A cable harness 44 mm thick runs up the outside of a robot's arm and is held at two places by plastic clamp blocks. Under each block goes a piece that gives it a flat base and shields the harness to either side of the clamp. The block is 96 mm wide across the harness, 32 mm along it and 66 mm high, with the harness at mid-height. Its two M8 screws, 38 mm to either side of the harness's centre line, pass through the piece into two round bosses, 36 mm across. Passing cartons may knock it sideways with 200 N. With two on each robot, that makes 600 a year.

The bosses support only two spots, so the piece has to be stiff by itself. A shallow channel does that with two folds: 3 mm DC01, 124 mm wide, 210 mm long, with walls 45 mm high. The inside width of 118 mm leaves 11 mm on each side of the block.

The length carries the walls about 89 mm past the block at both ends, where the harness would otherwise be exposed. The walls rise 42 mm above the floor of the channel, past the harness's centre at 33 mm, so a carton that reaches below their edges meets steel first. The top 13 mm of the harness stand above the walls, and a carton that passes higher can still knock them, so the shield falls short. The walls must become 60 mm high (BRACKET_HIGH), which ends them 57 mm above the floor, 2 mm past the harness. The worst knock is a carton's corner near the end of a wall's edge, 10 mm in, where the rounding begins. Spread at 45 degrees, its 200 N load about 52 mm of the fold and bend it to about 108 MPa. The softest DC01 yields at 140 MPa, so the wall stays straight. On a wall 60 mm high the same knock loads about 67 mm of the fold and bends it to about 113 MPa, so that one stays straight too.

Two 9 mm holes take the M8 screws. The outer corners are rounded to 10 mm so that they don't cut into a cable. The part is symmetrical and fits either way round.

CAD program (CadQuery, mm):

```python
"""Harness bracket."""

import cadquery as cq

CLEARANCE = {3: 3.4, 4: 4.5, 5: 5.5, 6: 6.6, 8: 9, 10: 11, 12: 13.5, 16: 17.5, 20: 22}

CLAMP_BOLTS = [(-38, 0), (38, 0)]
BRACKET_T, BRACKET_HALF, BRACKET_LONG, BRACKET_HIGH = 3, 62, 210, 45

inside = (
    cq.Workplane("XY", origin=(0, 0, BRACKET_T))
    .box(2 * (BRACKET_HALF - BRACKET_T), BRACKET_LONG, BRACKET_HIGH, centered=(True, True, False))
    .edges("|Y and <Z")
    .fillet(BRACKET_T)
)

result = (
    cq.Workplane("XY")
    .box(2 * BRACKET_HALF, BRACKET_LONG, BRACKET_HIGH, centered=(True, True, False))
    .edges("|Y and <Z")
    .fillet(2 * BRACKET_T)
    .cut(inside)
    .edges("|X and >Z")
    .fillet(10)
    .faces("<Z")
    .workplane(origin=(0, 0, 0))
    .pushPoints(CLAMP_BOLTS)
    .hole(CLEARANCE[8], BRACKET_T)
)
```
